- Job: house the camera of a palm-sized indoor racing drone and let the pilot tilt it by thumb, from level to 45 degrees up.
- Datum: the tilt axis, with the lens pointing forward.
- Camera: a 14 x 14 mm board with 1.5 mm corners, its front face 3.4 mm behind the axis. The lens rim is 12.2 mm across, from 6.0 to 9.2 mm ahead. Two threaded ears on the axis span 14 mm. The plug on the board's back points down.
- Frame: two upright cheeks 15.5 mm apart. One M2 screw on each side runs along the axis through the cheek into the camera's ear and clamps all between. Friction is about 20 mN m. The frame's stops will be shaped to this part.
- A USB cable drops in 14 mm behind the axis when the camera is level.
- Loads: 4 N sideways in a crash, 30 N at a stop.
- 60,000 a year, used indoors.

The pod must be light, take knocks and be thin enough at the sides to fit between camera and cheeks. That suits injection moulded PP. The barrel widens from nose to back, so the tool opens along the lens; two side slides form the flats, grooves and pivot holes.

The flats lie 15.5 mm apart, to be clamped by the cheeks. The camera's room is 14.1 mm square, which leaves 0.7 mm of wall at each side. The camera enters from behind, and its board's corners stop on narrow shoulders. The 12.5 mm bore clears the lens rim by 0.15 mm all round.

A fin on the crown rises to about 16 mm over the axis. At 15 mm, a thumb overcomes 20 mN m with 1.3 N. The crown is about 1.7 mm thick under the fin's front, and the fin is hollow farther back. The open back slopes forward toward the belly, so the plug and its wires hang free.

The part in CadQuery (millimetres):

```python
"""Camera pod."""

import math
import cadquery as cq

WALL = 0.8
FAR = 70  # beyond every piece
CHEEK_GAP = 15.5
PIVOT_HOLE = 2.2
POD = ((-9.8, 7.5, 7.5, 7.5, 2), (-6.5, 7.8, 8.5, 8.1, 2.2), (-2.5, 7.86, 9.3, 8.5, 2.8), (3, 7.94, 10, 8.7, 3.8), (10, 8.02, 10.4, 8.9, 4))
POD_NOSE_R, POD_BORE, POD_WALL, POD_FLAT = 0.6, 12.5, 0.88, CHEEK_GAP / 2
POD_GROOVE, POD_GROOVE_W, POD_GROOVE_X = (-8.5, -2.4), 2.6, 7.3  # a groove on each side runs from the nose to under the cheek
POD_CROWN = 1.9  # the wall under the fin is this many times as thick, for a thumb on the fin
POD_BACK = ((2.9, -7), (5.6, 1), (7.2, 7.5), (8.8, 10.5), (11.6, 13.8), (12.2, 17))  # y, z of the open back
FIN = ((-8.4, 0.9, 7.8), (-4, 2.3, 10.9), (1, 3.4, 13.3), (7, 4.1, 15.1), (12.6, 4.4, 16))  # y, half width at its root, height
FIN_ROOT_Z, FIN_EDGE = 7, 0.65
CAMERA_W = 14
CAMERA_CORNER = 1.5
CAMERA_SEAT = 3.4
CAMERA_PLAY = 0.05
HOLDER_FRONT = -1.9


def pod_section(y, half, above, below, fullness):
    """A full oval across the lens's axis, from belly to crown on each side."""
    points = []
    for k in range(13):
        up, out = -math.cos(k * math.pi / 12), math.sin(k * math.pi / 12)
        reach = (abs(up) ** fullness + abs(out) ** fullness) ** (-1 / fullness)
        points.append(cq.Vector(half * reach * out, y, (above if up > 0 else below) * reach * up))
    step = cq.Vector(half * math.pi / 12, 0, 0)
    side = cq.Edge.makeSpline(points, tangents=[step, -step], parameters=list(range(13)), scale=False)
    return cq.Wire.assembleEdges([side, side.mirror("YZ")])


def pod_body(inset):
    """The barrel, inset under its skin; the room inside narrows to the lens's bore."""
    rows = [(y, half - inset, above - POD_CROWN * inset, below - inset, fullness) for y, half, above, below, fullness in POD]
    return cq.Workplane(obj=cq.Solid.makeLoft([pod_section(*row) for row in rows]))


def fin_body(inset):
    sections = []
    for y, half, height in FIN[2 if inset else 0:]:
        top, edge = height - 3.6 * inset, FIN_EDGE
        shoulder = top - edge * 0.7
        foot = [cq.Vector(side * (half - 1.15 * inset), y, FIN_ROOT_Z - inset / 4) for side in (1, -1)]
        tips = [cq.Vector(side * edge, y, shoulder) for side in (1, -1)]
        sections.append(cq.Wire.assembleEdges([
            cq.Edge.makeLine(foot[0], tips[0]),
            cq.Edge.makeThreePointArc(tips[0], cq.Vector(0, y, top), tips[1]),
            cq.Edge.makeLine(tips[1], foot[1]),
            cq.Edge.makeLine(foot[1], foot[0]),
        ]))
    return cq.Workplane(obj=cq.Solid.makeLoft(sections))


def behind_pod():
    points = [(POD_BACK[0][0], -FAR), *POD_BACK, (POD_BACK[-1][0], FAR), (FAR, FAR), (FAR, -FAR)]
    # the bends between the first and last points of the open back are rounded
    bends = cq.selectors.BoxSelector((-1, 4, 0), (1, 12, 15))
    return cq.Workplane("YZ").polyline(points).close().extrude(FAR, both=True).edges(bends).fillet(4)


def pod_groove():
    """The groove in the left side."""
    return (
        cq.Workplane("YZ", origin=(POD_GROOVE_X, sum(POD_GROOVE) / 2, 0))
        .slot2D(POD_GROOVE[1] - POD_GROOVE[0], POD_GROOVE_W)
        .extrude(POD_FLAT + 1 - POD_GROOVE_X)
    )


def camera_outline(grow):
    width = CAMERA_W + 2 * (CAMERA_PLAY + grow)
    return cq.Sketch().rect(width, width).vertices().fillet(CAMERA_CORNER + CAMERA_PLAY + grow)


def camera_room():
    """The camera's seat, widening towards the open back."""
    depth = CAMERA_W / 2
    back = camera_outline(depth * math.tan(math.radians(0.6))).moved(cq.Location(cq.Vector(0, 0, -depth)))
    return cq.Workplane("XZ", origin=(0, CAMERA_SEAT, 0)).placeSketch(camera_outline(0), back).loft()


def make_pod():
    land = [(POD_BORE / 2 + 0.15, POD[1][0] - 1), (POD_BORE / 2 + 0.25, HOLDER_FRONT), (POD_FLAT, HOLDER_FRONT), (POD_FLAT, POD[1][0] - 1)]
    behind_groove = cq.Workplane("XY").polyline(land).close().extrude(POD_GROOVE_W / 2 + WALL, both=True)
    nose = cq.Workplane("XZ", origin=(0, POD[1][0], 0)).rect(FAR, FAR).extrude(FAR)
    bore = cq.Solid.makeCone(POD_BORE / 2, POD_BORE / 2 + 0.1, 6, cq.Vector(0, POD[0][0] - 1, 0), cq.Vector(0, 1, 0))
    room = (
        pod_body(POD_WALL)
        .cut(nose)
        .cut(behind_groove)
        .cut(behind_groove.mirror("YZ"))
        .union(cq.Workplane(obj=bore))
        .union(fin_body(WALL))
        .union(camera_room())
    )
    return (
        pod_body(0)
        .faces("<Y").edges().fillet(POD_NOSE_R)
        .union(fin_body(0))
        .cut(behind_pod())
        .cut(room)
        .intersect(cq.Workplane("XY").box(2 * POD_FLAT, FAR, FAR))
        .cut(pod_groove())
        .cut(pod_groove().mirror("YZ"))
        .cut(cq.Workplane("YZ").circle(PIVOT_HOLE / 2).extrude(FAR / 2, both=True))
    )


result = make_pod()
```
